Please design the rotor that moves the water through a pool cleaner: at least 14 m³/h, straight up a round duct, at 2,800 rpm. It turns anticlockwise seen from above, with 0.25 N m in normal running and 0.45 N m at the start.

The datum is a shoulder, 6.6 mm across, on the upright motor shaft. Above it the shaft is 6 mm across for 15 mm, with a flat 2.5 mm from the centre and an M3 thread in its end. The duct's bore has a radius of 37 mm, and fixed vanes begin 26 mm above the shoulder.

The water has passed a 60 micron filter and holds chlorine or salt. The owner never removes the part. Build rate is 30,000 robots a year, one in each.

An axial rotor suits a large flow at low pressure. Each blade climbs 17 mm over 100 degrees, which is 61 mm a turn. Across about 3,600 mm² of free ring at 46.7 turns a second, that could move 10 l/s, or 37 m³/h without slip. The 14 m³/h required leaves ample room for slip and back-pressure.

There are three blades of 100 degrees, 300 in all, so none overlaps the next seen from above. The mould therefore opens straight along the axis without slides. Where its halves meet beside the blades, the faces lean by 4 degrees so they don't scrape.

Glass-filled PP keeps the blades, 2.4 mm thick along the axis, stiff and takes up almost no water. The tip radius of 35.5 mm leaves 1.5 mm to the duct for run-out and moulding scatter.

The flat in the bore carries the torque and an M3 screw in a recess holds the hub down. On the shoulder its seat would be too small: the 6.32 mm bore leaves a ring 0.14 mm wide there, about 4 mm² with the flat's side, and 400 N from the screw would crush it at 100 MPa. So the bore is 14.8 mm deep, 0.2 mm less than the shaft's 15 mm, and its floor sits on the shaft's end, on about 12.6 mm², where 400 N makes 32 MPa; the hub's foot stands 0.2 mm above the shoulder.

A ring-shaped hollow keeps the hub's walls at about 2 to 3 mm up to a height of 14.5 mm. Above it, a screw recess 12 mm across would leave a ring 4.3 mm thick, which may sink or hold voids; the recess is 15.6 mm across, which brings the ring to about 2.5 mm. At 21 mm high, and 0.2 mm above the shoulder, the part clears the vanes by 4.8 mm.

The part in CadQuery (millimetres):

```python
"""Impeller. Three helical blades; it turns anticlockwise seen from above."""

import math
import cadquery as cq

DRAFT = 1
SHUT_OFF = 4  # lean of the edges at which a mould's halves shut on each other
UP, DOWN = (0, 0, 1), (0, 0, -1)
PUMP_FACE = 186
IMPELLER_Z, IMPELLER_R, IMPELLER_HIGH, BLADES, BLADE_SWEEP = 217, 35.5, 20, 3, -100


def lean(height, draft=DRAFT):
    return abs(height) * math.tan(math.radians(draft))


def peg(at, d, length, way=UP, draft=DRAFT):
    """A boss, pin or hole of diameter d at its foot, which narrows along its way."""
    cone = cq.Solid.makeCone(d / 2, d / 2 - lean(length, draft), length, cq.Vector(*at), cq.Vector(*way))
    return cq.Workplane(obj=cone)


def polar(r, degrees):
    return r * math.cos(math.radians(degrees)), r * math.sin(math.radians(degrees))


def around(body, degrees):
    return body.rotate((0, 0, 0), (0, 0, 1), degrees)


PUMP_STEP, PUMP_END = IMPELLER_Z - PUMP_FACE, IMPELLER_Z + 15 - PUMP_FACE


def helix_band(r0, r1, sweep_angle, z0, z1, below, above, start=0):
    """A winding strip that rises from z0 to z1, lofted through radial sections."""
    wires = []
    for k in range(7):
        a, z = start + sweep_angle * k / 6, z0 + (z1 - z0) * k / 6
        points = [(*polar(r0, a), below(z)), (*polar(r1, a), below(z)), (*polar(r1, a), above(z)), (*polar(r0, a), above(z))]
        wires.append(cq.Wire.makePolygon([cq.Vector(*p) for p in points], close=True))
    return cq.Workplane(obj=cq.Solid.makeLoft(wires))


def under_blades():
    """The room under each blade, with a leaning step under its trailing edge."""
    top = IMPELLER_HIGH - 1.2
    step = (
        cq.Workplane("YZ", origin=(8.6, 0, 0))
        .polyline([(0, top), (0, -1), (-lean(top + 1, SHUT_OFF), -1)])
        .close()
        .extrude(45 - 8.6)
    )
    ramp = helix_band(8.6, 45, BLADE_SWEEP, 1.8, top, lambda z: -1, lambda z: z).union(around(step, BLADE_SWEEP))
    return [around(ramp, k * 360 / BLADES) for k in range(BLADES)]


impeller = peg((0, 0, 0), 21.2, IMPELLER_HIGH + 1)
for ramp in under_blades():
    impeller = impeller.cut(ramp.cut(peg((0, 0, IMPELLER_HIGH), 20.2, IMPELLER_HIGH + 2, DOWN)))  # the hub's draft turns round at each blade

blade = helix_band(9, IMPELLER_R, BLADE_SWEEP, 1.8, IMPELLER_HIGH - 1.2, lambda z: z - 1.2, lambda z: z + 1.2)
for k in range(BLADES):
    impeller = impeller.union(around(blade, k * 360 / BLADES))

groove = (
    cq.Workplane("XZ")
    .polyline([(5.5, -1), (8, -1), (7.8, 14.5), (5.7, 14.5)])
    .close()
    .revolve(360, (0, 0, 0), (0, 1, 0))
)
flat = cq.Workplane("XY").center((2.66 - 5) / 2, 0).rect(2.66 + 5, 10).extrude(16, taper=0.52)
bore = peg((0, 0, 0), 6.32, PUMP_END - PUMP_STEP - 0.2, draft=0.52).intersect(flat)  # its floor sits on the shaft's end, which keeps the foot 0.2 above the shoulder
screw = cq.Workplane("XY", origin=(0, 0, 10)).circle(3.3 / 2).extrude(15)
recess = peg((0, 0, IMPELLER_HIGH + 2), 15.6, IMPELLER_HIGH + 2 - 17.5, DOWN)  # the screw's recess is wide, for an even wall

result = impeller.cut(groove).cut(bore).cut(screw).cut(recess)
```
